An emergency stop button on a small rover must stand behind the left rear post, where a palm can hit it from above with 100 N. Take the centre of the button's seat as datum. The button has an M16 neck with a 20 mm flange above the seat; its nut, 19 mm across flats, goes on from below, and its body hangs down 26 mm. The post's outboard face is 18 mm to the left, and its centre line 67.5 mm ahead. That face has M4 threads 17 and 39 mm below the seat. The post's rear face is 55 mm ahead of the datum. The rover is used indoors, and 20 are built a year.

The palm's load hangs 67.5 mm behind the screws, so it twists the joint with 6.8 N m. Over screws 22 mm apart that is about 310 N on each, which M4 takes.

One piece of 3 mm 5052-H32, laser-cut with a single bend, gives both faces: a shelf for the button and a cheek on the post. The shelf is 71 × 36 mm with a 16.2 mm hole, and ends 2 mm behind the post. Its bending at the cheek is 100 N × 19.5 mm / 106 mm³ = 18 MPa.

The cheek deepens from 20 mm at the tail to 47 mm at the post, as the moment grows. Where it runs on past the shelf, its top edge starts 2.5 mm below the bend, so the bend can end cleanly. The shelf's free corners have a 6 mm radius, since hands come near them.

The model, in CadQuery:

```python
"""Stop bracket. A cheek on the left post with a shelf bent in behind it. The origin lies on the shelf, in the button's axis."""

import cadquery as cq

SHEET, PLATE = 2, 3
BEND_R = {SHEET: 2, PLATE: 4}
CLEAR = {2.5: 2.9, 3: 3.4, 4: 4.5, 5: 5.5}
BODY_W = 260
POST = 25
REAR_POST_X = -97.5
RELIEF = 2.5
STOP_AT = (-165, 112)
STOP_Z = 235
STOP_D = 16
STOP_SHELF_X, STOP_SHELF_IN, STOP_CHEEK_H, STOP_SCREW_Z = (-183, -112), 15, (20, 47), (218, 196)
EAR_R = 6

(rear, front), post, (tip, root) = (x - STOP_AT[0] for x in STOP_SHELF_X), REAR_POST_X - STOP_AT[0], STOP_CHEEK_H
bend = BEND_R[PLATE] + PLATE
cheek, step = BODY_W / 2 + PLATE - STOP_AT[1], bend + RELIEF

shelf = (
    cq.Workplane("YZ", origin=(rear, 0, 0))
    .moveTo(cheek, -tip)
    .lineTo(cheek, -bend)
    .tangentArcPoint((cheek - bend, 0), relative=False)
    .lineTo(-STOP_SHELF_IN, 0)
    .lineTo(-STOP_SHELF_IN, -PLATE)
    .lineTo(cheek - bend, -PLATE)
    .tangentArcPoint((cheek - PLATE, -bend), relative=False)
    .lineTo(cheek - PLATE, -tip)
    .close()
    .extrude(front - rear)
    .faces("<Y").edges("|Z").fillet(EAR_R)
)

side = (
    cq.Workplane("XZ", origin=(0, cheek, 0))
    .polyline([(rear, -tip), (front, -root), (post + POST / 2, -root), (post + POST / 2, -step), (rear, -step)])
    .close()
    .extrude(PLATE)
    .faces(">X").edges("|Y").fillet(3)
    .pushPoints([(post, z - STOP_Z) for z in STOP_SCREW_Z])
    .circle(CLEAR[4] / 2)
    .cutThruAll()
)

bracket = shelf.union(side)
result = bracket.faces(">Z").workplane(origin=(0, 0, 0)).hole(STOP_D + 2 * 0.1)
```
